- One of the two upright sides of a lifting fork under a fruit bin; the fork climbs a 60 mm square mast that passes between them.
- Datum: mast centreline, forward positive, and the fork's load face, up positive.
- Roller pins of 25 mm: one 67 forward and 80 below, one 67 behind and 35 above.
- A 3 mm top plate covers the pair from 45 to 1,177 forward, where a collar spanning 10 above to 90 below the face is welded on.
- Cross ties to the other fork: 120 wide x 60 high, centred 735 forward and 115 below; and 60 x 60, centred 8 forward and 90 below.
- The bin rests on the top plate and must stop 45 forward of the mast.
- Load: a quarter of a 350 kg bin, centred 611 forward.
- Behind the mast lies a chassis cross member, its front face 30 behind the mast's centreline and its top 185 above ground; the fork must clear it all the way down.
- Bins stand on bearers of 250, and the fork runs in under them.
- The load face sinks to 195 above ground. Mud and rain. 120 needed yearly.

One laser-cut profile in 5 mm S355 serves all four places, galvanized after welding. Both pin holes are cut at 25.5 mm: about 0.07 mm of zinc a side would narrow holes of 25 to 24.86, and the roller pins, which measure 24.98, wouldn't go in. The zinc leaves 25.36, so the pins have 0.38 mm of play, and the fork tips forward by as much over the rollers' height difference. The rollers set the rear end. The bin's 858 N at 611 mm, over the rollers' 115 mm height difference, puts 4.6 kN on each pin hole. The ear round the upper pin is 68 mm deep; with the hole out, 213 mm² remain, at 21 MPa. Its front edge rises 72 mm above the top plate's underside as a heel that stops the bin.

The belly tapers from 182 mm deep in the middle to 64 at the collar. At the lower pin's hole the plate is 134 deep and sees about 33 MPa from the bin, so it is deeper than strength asks. It covers the ends of both ties, but leaves only 10 mm above the ground at the lowest position, 8 with the pins' play taken up, and won't enter a bin's pockets.

The part in FreeCAD (millimetres):

```python
"""Fork side. y runs backward, with the mast's centreline at 600; z runs up from the ground, with the load face at 335, 140 above its lowest."""

import FreeCAD as App
import Part
from FreeCAD import Vector

SIDES = (-1, 1)  # before and behind the mast
EDGE_BREAK = 0.3  # brushed on to tube ends, and on to the open edges of sheet that is too long to tumble; blanks are cut square
CROSS, CROSS_Y = (120, 80, 4), 690
MAST = (60, 60, 5)
MAST_Y = CROSS_Y - CROSS[0] / 2 - MAST[1] / 2
WEAR_STRIP = (60, 330, 5)
FORK_T = 5
FORK_TOP = 335
FORK_TOP_T = 3
FORK_TIP = -637
COLLAR_L = 60
HEEL_Y = 555
FORK_BELLY = [(FORK_TIP + COLLAR_L, 268), (-77, 150), (425, 180), (622, 212)]
ROLLER_D = 64
ROLLER_BEARING = (25, 52, 20.6)  # 3205: 5.3 kN each under a full bin, against a static rating of 14
ZINC_PLAY = 0.5  # of a roller pin in its hole as cut; galvanizing takes about 0.14 of it
ROLLERS = [(MAST_Y + s * ((MAST[1] + ROLLER_D) / 2 + WEAR_STRIP[2]), z) for s, z in zip(SIDES, (255, 370))]


def round_holes(sheet, t, spots, d):
    return sheet.cut([Part.makeCylinder(d / 2, t, Vector(-t / 2, y, z), Vector(1, 0, 0)) for y, z in spots])


def outline(points, x):
    corners = [Vector(x, y, z) for y, z in points]
    return Part.Face(Part.makePolygon(corners + corners[:1]))


def corner_edges(sheet, chosen):
    """The edges through the sheet's thickness whose y and z are chosen."""
    return [e for e in sheet.Edges if abs(e.CenterOfMass.x) < 0.01 and chosen(e.CenterOfMass.y, e.CenterOfMass.z)]


def break_edges(sheet, t, edge):
    """Chamfers the edges of a sheet's outline, but not of its round holes, on both its faces."""
    return sheet.makeChamfer(edge, [e for e in sheet.Edges if abs(abs(e.CenterOfMass.x) - t / 2) < 0.01 and len(e.Vertexes) > 1])


FORK_TOP_ENDS = (FORK_TIP + COLLAR_L, HEEL_Y)

under, (ear_y, ear_z), ear = FORK_TOP - FORK_TOP_T, ROLLERS[1], 34
profile = outline([(FORK_TOP_ENDS[0], under), *FORK_BELLY, (FORK_BELLY[-1][0], ear_z - ear), (ear_y + ear, ear_z - ear), (ear_y + ear, ear_z + ear),
                   (HEEL_Y, ear_z + ear), (HEEL_Y, under)], -FORK_T / 2)
side = profile.extrude(Vector(FORK_T, 0, 0))
side = side.makeFillet(ear - 6, corner_edges(side, lambda y, z: y > ear_y))
side = side.makeFillet(8, corner_edges(side, lambda y, z: abs(y - FORK_BELLY[-1][0]) < 0.1 or (y < ear_y and z > ear_z)))
side = round_holes(side, FORK_T, ROLLERS, ROLLER_BEARING[0] + ZINC_PLAY)
side = break_edges(side, FORK_T, EDGE_BREAK)

result = side
Part.show(result)
```
